This is the fixed body of a rim lock's inside cylinder, and it holds a turning plug 11.96 mm across with a 14.8 x 1.1 mm flange in front. From the front face, five stacks of 2.94 mm pins stand above the plug at 4.8 mm and every 3.6 mm after it, closed by 3.05 mm caps whose tops lie 16 mm above the axis, and the plug's retaining ring begins at 22.05 mm. A 2 mm thick housing roof with a 17.3 mm hole begins 0.5 mm behind the front face; the case's sheet begins at 16 mm, with an 18.5 mm hole and a 7.5 mm slot up to 16.8 mm above the axis. Between them the housing is at least 20.9 mm wide, and a screw boss comes to about 10 mm from the axis at the roof. The key may apply 1.5 N·m; 50,000 bodies a year, dry.

The body is a barrel with a tall rib for the pins, a shape that would waste much of a round bar. It is therefore hot forged in brass CW617N, with 3° of draft, and machined where it fits.

A collar fills the space between housing and case, so screwing the housing down clamps the body without fasteners of its own. The collar is 20.5 mm across at the case and tapers toward the front, where a 17 mm nose shows through the roof. Behind it, an 18 mm barrel with a 7 mm rib enters the case. The rib in its slot stops the body from turning.

The bore is 12 mm, with a 15 x 1.2 mm recess for the plug's flange, and the length is 22 mm, 0.05 mm short of the retaining ring. The chambers are 3 mm, so the caps press in. The rib's top is machined flat at 16 mm, so a flat punch can drive all caps flush.

CAD program (FreeCAD, mm):

```python
"""Inner body."""

import math
import FreeCAD as App
import Part
from FreeCAD import Vector

HOUSING_H = 16
BORE = 12
RECESS_D = 15
RECESS_DEPTH = 1.2
INNER_D, INNER_L, RING_CHAMFER = 17, 22, 0.3
COLLAR_D, BARREL_D, RIB_W, COLLAR_RIB_W, RIB_STOCK, NOSE_L, FORGE_DRAFT = 20.5, 18, 7, 10, 1.2, 2.5, 3
OUTER_D = 25
OUTER_RISE = 3.5
CHAMBER_D, FIRST_PIN, PIN_PITCH, CODE = 3, 4.8, 3.6, (3, 1, 3, 5, 3)  # each lock has a code of its own
CHAMBERS = [FIRST_PIN + i * PIN_PITCH for i in range(len(CODE))]
CAP_TOP = OUTER_RISE + OUTER_D / 2


def barrel_and_rib(diameter, rib_width, z, inset=0, top=CAP_TOP + RIB_STOCK, fillet=1.5):
    """Outline at height z, drawn in by inset, rounded at the rib's top and at its root."""
    r, w, top = diameter / 2 - inset, rib_width / 2 - inset, top - inset
    root, crest = fillet + inset, fillet - inset
    root_y = math.sqrt((r + root) ** 2 - (w + root) ** 2)
    x, y = (w + root) * r / (r + root), root_y * r / (r + root)

    # middles of the root and top arcs
    a = math.atan2(root_y, w + root) / 2
    root_mx, root_my = w + root - root * math.cos(a), root_y - root * math.sin(a)
    k = crest * (1 - math.sqrt(0.5))
    top_mx, top_my = w - k, top - k

    def p(px, py):
        return Vector(px, py, z)

    curves = [
        Part.Arc(p(-x, y), p(0, -r), p(x, y)),
        Part.Arc(p(x, y), p(root_mx, root_my), p(w, root_y)),
        Part.LineSegment(p(w, root_y), p(w, top - crest)),
        Part.Arc(p(w, top - crest), p(top_mx, top_my), p(w - crest, top)),
        Part.LineSegment(p(w - crest, top), p(-w + crest, top)),
        Part.Arc(p(-w + crest, top), p(-top_mx, top_my), p(-w, top - crest)),
        Part.LineSegment(p(-w, top - crest), p(-w, root_y)),
        Part.Arc(p(-w, root_y), p(-root_mx, root_my), p(-x, y)),
    ]
    return Part.Wire([c.toShape() for c in curves])


def drafted(diameter, rib_width, length):
    """Barrel and rib from the parting plane, narrowing by the forging draft; a negative length goes down."""
    inset = abs(length) * math.tan(math.radians(FORGE_DRAFT))
    return Part.makeLoft(
        [
            barrel_and_rib(diameter, rib_width, -HOUSING_H),
            barrel_and_rib(diameter, rib_width, -HOUSING_H + length, inset),
        ],
        True,
        True,
    )


def bored(body):
    """A cylinder body, face at z = 0, with its bore, the recess for the plug's flange and five chambers."""
    chambers = [
        Part.makeCylinder(CHAMBER_D / 2, OUTER_D, Vector(0, 0, -z), Vector(0, 1, 0))
        for z in CHAMBERS
    ]
    bore = Part.makeCylinder(BORE / 2, INNER_L + 2, Vector(0, 0, -INNER_L - 1))
    recess = Part.makeCylinder(RECESS_D / 2, RECESS_DEPTH + 1, Vector(0, 0, -RECESS_DEPTH))
    return body.cut(bore.fuse(recess)).cut(chambers)


def inner_forging(front, back):
    """Collar and rib, parted where the collar stands on the case."""
    collar = drafted(COLLAR_D, COLLAR_RIB_W, front)
    barrel = drafted(BARREL_D, RIB_W, -back)
    return collar.fuse(barrel)


# the flat on which the caps' punch lands
above_flat = Part.makeBox(2 * OUTER_D, OUTER_D, 2 * OUTER_D, Vector(-OUTER_D, CAP_TOP, -OUTER_D))

nose = Part.makeCylinder(INNER_D / 2, NOSE_L, Vector(0, 0, -NOSE_L))
front_edges = [e for e in nose.Edges if e.BoundBox.ZMin > -NOSE_L / 2]
nose = nose.makeChamfer(RING_CHAMFER, front_edges)

body = inner_forging(HOUSING_H - NOSE_L, INNER_L - HOUSING_H).cut(above_flat).fuse(nose)

result = bored(body).removeSplitter()
Part.show(result)
```
